A robot's wire feeder is live at welding voltage, about 32 V in the arc and more at no load. It stands on an insulating block, 152 × 92 mm with 4 mm corners, which lies on an earthed metal bracket. From the block's centre, the feeder's live screw heads sit in 13 mm pockets that open downward at x -60 and 62, y -14 and 10, recessed by 1.4 mm. Four earthed M6 screws come up from the bracket into the block at x -52 and 4, y ±38. Metal dust from grinding gets everywhere, and it must not bridge the pockets to the bracket. Up to 2 mm of height is free between block and bracket. Yearly need: 400.

Air alone separates the live heads from the bracket, and only by 1.4 mm, so grinding dust could close the gap. A sheet between block and bracket shuts the pockets. PET insulates well, and at 1 mm it is stiff enough to lie flat and not be cut through by a chip.

The outline is the block's own, 152 × 92 mm. Any dust creeping in from the edge then has at least 7.5 mm to go between two clamped faces before it reaches a pocket. The only openings are four 6.6 mm holes for the earthed screws, which also hold the foil in place. The nearest of them is about 15 mm from a pocket's edge. There is nothing to bend or thread, so it is laser cut from sheet in one pass.

The model, in build123d:

```python
"""Insulating foil.

The origin is not the block's centre, which lies at x = -104, y = 0. Z points up: the foil lies on the bracket at z = 119 and meets the block at z = 120.
"""

import math
from typing import NamedTuple
from build123d import *

class Holes(NamedTuple):
    """A hole pattern that opens toward way ("-y") in the face at level; spots are the other two coordinates."""
    way: str
    level: float
    spots: list
    d: float
    depth: float
    kind: str = "through"  # through, tapped, tapped through, reamed, reamed through
    sink: tuple = ()  # counterbore or spot face above the level: diameter, height
    fine: float = 0  # pitch of a fine thread
    deep: float = 0  # the tap drill goes on to this depth

    @property
    def pitch(self):
        return self.fine or PITCH[self.d]

    @property
    def drilled(self):
        return self.deep or self.depth + (3 * self.pitch if self.kind == "tapped" else 1.5)


def grid(us, vs):
    return [(u, v) for u in us for v in vs]


O = (0, 0)
PITCH = {3: 0.5, 4: 0.7, 5: 0.8, 6: 1, 8: 1.25, 10: 1.5, 12: 1.75, 14: 2}
CLEAR = {3: 3.4, 4: 4.5, 5: 5.5, 6: 6.6, 8: 9, 10: 11, 12: 13.5, 14: 15.5, 16: 18}
SHELF_Z = 115
BRACKET_T = 4
INSULATOR_T, FOIL_T, FEEDER_X = 13, 1, (-176, -34)
INSULATOR = (FEEDER_X[0] - 4, FEEDER_X[1] + 6, -46, 46)
FEEDER_Z = SHELF_Z + BRACKET_T + FOIL_T + INSULATOR_T
INSULATOR_TAPS = Holes("-z", FEEDER_Z - INSULATOR_T, grid((-156, -100), (-38, 38)), 6, 8.5, "tapped", deep=10)


def toward(way):
    return Vector(*(float(way[0] + "1") * (axis == way[1]) for axis in "xyz"))


def plane(axis, level):
    """Sketch plane across an axis; its coordinates are the other two, in the order x, y, z."""
    return {"x": Plane.YZ.offset(level), "y": Plane.XZ.offset(-level), "z": Plane.XY.offset(level)}[axis]


def along(way, level, centre=O, turn=0):
    """Place of a round thing whose z points toward way."""
    face = plane(way[1], level)
    return Plane(face.from_local_coords(centre), face.x_dir, toward(way)).location * Rot(0, 0, turn)


def chain(runs):
    """A face through corners and three-point arcs, joined by lines."""
    edges = []
    for run, after in zip(runs, runs[1:] + runs[:1]):
        if len(run) == 3:
            edges.append(Edge.make_three_point_arc(*run))
        if (Vector(run[-1]) - Vector(after[0])).length > 1e-6:
            edges.append(Edge.make_line(run[-1], after[0]))
    return Face(Wire(edges))


def outline(*corners):
    """Polygon through (u, v[, corner radius])."""
    points, runs = [Vector(c[0], c[1]) for c in corners], []
    for k, (corner, p) in enumerate(zip(corners, points)):
        if len(corner) < 3:
            runs.append([p])
            continue
        a, b = (points[k - 1] - p).normalized(), (points[(k + 1) % len(points)] - p).normalized()
        half, r = math.radians(a.get_angle(b)) / 2, corner[2]
        runs.append([p + a * (r / math.tan(half)), p + (a + b).normalized() * (r / math.sin(half) - r), p + b * (r / math.tan(half))])
    return chain(runs)


def oblong(u0, u1, v0, v1, r=0):
    return outline(*[(u, v, r)[:3 if r else 2] for u, v in ((u0, v0), (u1, v0), (u1, v1), (u0, v1))])


def chamfered(profile):
    """The (diameter, z) points of a turned section, with its chamfers."""
    points, out = [Vector(p[0] / 2, p[1]) for p in profile], []
    for k, (corner, p) in enumerate(zip(profile, points)):
        out += [p + (q - p).normalized() * corner[2] for q in (points[k - 1], points[(k + 1) % len(points)])] if len(corner) > 2 else [p]
    return [(2 * p.X, p.Y) for p in out]


def spun(profile):
    return Solid.revolve(Face(Wire.make_polygon([(d / 2, 0, z) for d, z in chamfered(profile)])), 360, Axis.Z)


class Pad(BasePartObject):
    """A sketch extruded along an axis from one level to another, with draft and a radius on its far edge."""

    def __init__(self, sketch, axis, start, end, draft=0, edge=0, mode=Mode.ADD):
        run = toward("+" + axis) * (end - start)
        way = run.normalized()
        solid = Solid.extrude(plane(axis, start) * sketch, run)
        if draft:
            solid = solid.draft([f for f in solid.faces() if abs(f.normal_at().dot(way)) < 0.5], Plane(plane(axis, start).origin, z_dir=way), draft)
        if edge:
            solid = solid.fillet(edge, solid.faces().sort_by(Axis((0, 0, 0), way))[-1].edges())
        super().__init__(solid, mode=mode)


def places(holes, above=0):
    return [along(holes.way, holes.level, spot) * Pos(0, 0, above) for spot in holes.spots]


def drill(*patterns):
    cuts = []
    for h in patterns:
        top = [(0, h.sink[1]), h.sink, (h.sink[0], 0)] if h.sink else [(0, 0)]
        end = [(0, -h.depth)]
        if "through" not in h.kind:
            pilot = h.d - (h.pitch if h.kind == "tapped" else 0.2)
            end = [*((pilot, -z) for z in sorted({h.depth, h.drilled})), (0, -h.drilled - 0.18 * pilot)]
        hole = spun([*top, (h.d, 0), (h.d, -h.depth), *end])
        cuts += [place * hole for place in places(h)]
    if cuts:
        add(cuts, mode=Mode.SUBTRACT)


def passing(taps, thickness):
    """Clearance holes in a plate that lies on tapped holes."""
    return Holes(taps.way, taps.level + thickness * float(taps.way[0] + "1"), taps.spots, CLEAR[taps.d], thickness)


def plate(sketch, axis, start, end, *patterns):
    with BuildPart() as piece:
        Pad(sketch, axis, start, end)
        drill(*patterns)
    return piece.part


def insulator_outline():
    return oblong(*INSULATOR, 4)


BRACKET_HOLES = passing(INSULATOR_TAPS, FOIL_T + BRACKET_T)

result = plate(insulator_outline(), 'z', INSULATOR_TAPS.level - FOIL_T, INSULATOR_TAPS.level, BRACKET_HOLES)
```
